This screw sets the size of tube that a pair of locking pliers closes on. It runs in an M8 × 1.25 thread in the handle's tail. Take the tail's rear face as datum.

The screw's front end is the seat for a link with a round tail of 4.4 mm radius, which rolls and slides a little on it as the pliers close. The seat must stand 29.6 mm inside the datum for the smallest tube and 19.6 mm for the largest. Allow about 2 mm further in, to take up play. Ahead of the thread the handle gives 9.4 mm of room round the axis.

The locked link pushes back with 1,400 N. Fitters set the screw with bare, oily fingers and sometimes want a spanner for a last part turn. It must not creep. Allow for 20,000 a year.

Thrust is no problem for an M8 thread: 1,400 N on 36.6 mm² is 38 MPa. Its shallow helix holds itself, so no locknut is needed.

The thread is 32 mm long. The smallest tube uses 29.6 mm of it, and the rest is the reserve for play. The front end is flat and 6.8 mm across inside its chamfer, so the link's round tail can roll on it without being forced to one spot.

At the rear is a knob 13 mm across with a diamond knurl for oily fingers. Directly in front of it sits a hexagon 11 mm across flats and 4.5 mm long, which a spanner reaches from the side. Its corners stay inside the knob's diameter.

Knob, hexagon and shank are one piece, cold headed from 23MnB4. Thread and knurl are rolled, which wastes no metal at this volume. The screw is hardened to class 8.8 and nickel plated.

The part in FreeCAD (millimetres):

```python
"""Adjusting screw.

z = 0 is the front end, on which the link bears, and z runs back to the knob.
The tail's rear face, the brief's datum, is at z = 29.6 for the smallest tube and at z = 19.6 for the largest.
"""

from math import cos, hypot, pi, sin
import FreeCAD as App
import Part
from FreeCAD import Vector

SCREW_D = 8
SCREW_L = 34
HEX_AF = 11
HEX_L = 4.5
KNOB_D = 13
KNOB_L = 4.5
KNURL_TEETH, KNURL_ROW, KNURL_DEPTH = 30, 1, 0.25  # the knob's diamond knurl


def polygon_face(points):
    return Part.Face(Part.makePolygon(points + points[:1]))


def revolved(profile):
    """A round body about z from (diameter, z) corners."""
    points = [Vector(d / 2, 0, z) for d, z in profile]
    return polygon_face(points).revolve(Vector(0, 0, 0), Vector(0, 0, 1), 360)


def knurled(blank, d, start, end):
    """The blank with a diamond knurl on its diameter d, between two heights."""
    root, rows = d / 2 - KNURL_DEPTH, round((end - start) / KNURL_ROW)
    half, step = pi * root / KNURL_TEETH, (end - start) / rows

    # one pyramid, its foot drawn in by 0.02 on every side
    scale = 1 - 0.02 * hypot(half, step) / (half * step)
    y, z = half * scale, step * scale
    foot = [Vector(-0.05, *p) for p in [(y, 0), (0, z), (-y, 0), (0, -z)]]
    tip = Vector(KNURL_DEPTH, 0, 0)
    outlines = [foot] + [[foot[i - 1], foot[i], tip] for i in range(4)]
    point = Part.makeSolid(Part.makeShell([polygon_face(o) for o in outlines]))

    piece = blank.cut(revolved([(2 * root, start), (d, start), (d, end), (2 * root, end)]))
    teeth = []
    for row in range(1, rows):
        tooth = point.translated(Vector(root, 0, start + row * step))
        for i in range(KNURL_TEETH):
            angle = (180 * row + 360 * i) / KNURL_TEETH
            teeth.append(tooth.rotated(Vector(0, 0, 0), Vector(0, 0, 1), angle))
    return piece.multiFuse(teeth)


knob, end = SCREW_L + HEX_L, SCREW_L + HEX_L + KNOB_L
hex_r = HEX_AF / 2 / cos(pi / 6)  # to a corner, the first one on +x
screw = (
    polygon_face([Vector(hex_r * cos(i * pi / 3), hex_r * sin(i * pi / 3), SCREW_L) for i in range(6)])
    .extrude(Vector(0, 0, HEX_L))
    .common(revolved([(0, SCREW_L), (HEX_AF - 0.4, SCREW_L), (KNOB_D, SCREW_L + 0.7), (KNOB_D, knob), (0, knob)]))
    .fuse(revolved([(0, 0), (SCREW_D - 1.2, 0), (SCREW_D, 0.8), (SCREW_D, knob), (KNOB_D, knob), (KNOB_D, end - 0.8), (KNOB_D - 1.6, end), (0, end)]))
    .removeSplitter()
)

result = knurled(screw, KNOB_D, knob, end - 0.8)
Part.show(result)
```
